The lid of a table water jug must stay on while the jug is tipped, and should not care which way round it is put on. Datum: rim plane and jug centre, mm.
- Rim: 96 × 119 outside, corner radius 33, wall 2.5; the inside narrows 0.5° downward.
- Pouring notch: 30 wide and 4 deep, in the middle of one short side. Water must reach it with the lid on.
- Beads: one along each long inner wall, 0.25 high, centred 2 below the rim and 50 long.
- Four silicone push-in bumpers, 6 across and 1.25 thick, for 3 mm holes in a 1.2 wall, are to snap under the beads. They must press lightly on the jug's wall.
- Handle: its cover rises 2.5 above the rim, outside the jug's wall.
- Cold drinking water; washed by hand.
- Yearly need: 60,000.

Silicone bumpers do the gripping, so the lid itself can be a stiff ABS moulding with loose play.

- A skirt 10 mm deep plugs into the rim with 0.35 mm of play all round.
- Four bumper seats lie 5.5 mm below the rim, 20 mm either side of the middle. Each is sunk 0.5 mm, so a bumper stands 0.75 mm proud and is squeezed about 0.35 mm by the jug's wall. To come out it must also pass the bead.
- The skirt has a gap 26 mm wide at both short ends. Whichever way the lid is turned, one gap faces the pouring notch.
- The top is 5.5 mm high but hollowed to a 2.5 mm skin. It ends 0.3 mm inside the jug's outline and stays clear of the handle. As drawn, its edge above the skirt is still a lump about 4.4 mm thick all round, which will sink. Before the tool is made, the outermost 2 mm of the top must be stepped down to 2.5 mm above the rim, and the upper edge rounded to 2.5 mm instead of 3.85 mm; the thickest spot is then about 3 mm.

Side pins in the tool form the bumper seats.

The model, in CadQuery:

```python
"""Jug lid."""

from math import radians, tan
import cadquery as cq

DRAFT = 0.5  # the upright walls lean so far
THIN = 2.5
PLAY = 0.3
NOTCH_W = 30
JUG_W = 96
JUG_L = 119
JUG_R = 33
JUG_LID = 5.5
LID_SKIRT = 10
LID_PLAY = 0.35
BUMPER_Z = -5.5
BUMPER_D = 6
BUMPER_STEM = 3
BUMPER_WALL = 1.2
BUMPER_SINK = 0.6
BUMPER_Y = 20


def lean(height, draft=DRAFT):
    return abs(height) * tan(radians(draft))


def inset(by):
    """The jug's plan (width, length, corner radius) moved inward by a wall's thickness."""
    return JUG_W - 2 * by, JUG_L - 2 * by, JUG_R - by


def pad(plan, z0, z1, draft=DRAFT):
    """Feature: a plan extruded from z0 to z1, narrowing by the draft."""
    w, l, r = plan
    far = 2 * lean(z1 - z0, draft)
    body = (
        cq.Workplane("XY", origin=(0, 0, z0))
        .rect(w, l)
        .workplane(offset=z1 - z0)
        .rect(w - far, l - far)
        .loft(ruled=True)
    )
    return body.edges("not(<Z or >Z)").fillet(r) if r else body


# a lid whose skirt plugs into the vessel; the gap is cut out of the skirt
skirt = (
    pad(inset(THIN + LID_PLAY), 0, -LID_SKIRT, draft=1)
    .cut(pad(inset(THIN + 2.1), -LID_SKIRT, 0))
    .cut(pad((NOTCH_W - 4, 2 * JUG_L, 0), -LID_SKIRT, 0, draft=1))  # pours either way round
)
top = pad(inset(PLAY), 0, JUG_LID, draft=1).faces(">Z").edges().fillet(JUG_LID * 0.7)
jug_lid = skirt.union(top).cut(pad(inset(THIN + 2.3), 0, JUG_LID - THIN))

# a bumper's hole and the recess for its head
stem, head = BUMPER_STEM / 2, BUMPER_D / 2 + 0.4
for side in (-1, 1):
    x = side * (JUG_W / 2 - THIN - LID_PLAY - BUMPER_SINK)
    seats = cq.Workplane("YZ", origin=(x, 0, BUMPER_Z)).pushPoints([(-BUMPER_Y, 0), (BUMPER_Y, 0)])
    jug_lid = jug_lid.cut(seats.circle(stem).extrude(-side * (BUMPER_WALL + 0.1)))
    seats = cq.Workplane("YZ", origin=(x, 0, BUMPER_Z)).pushPoints([(-BUMPER_Y, 0), (BUMPER_Y, 0)])
    jug_lid = jug_lid.cut(seats.circle(head).extrude(side))

result = jug_lid
```
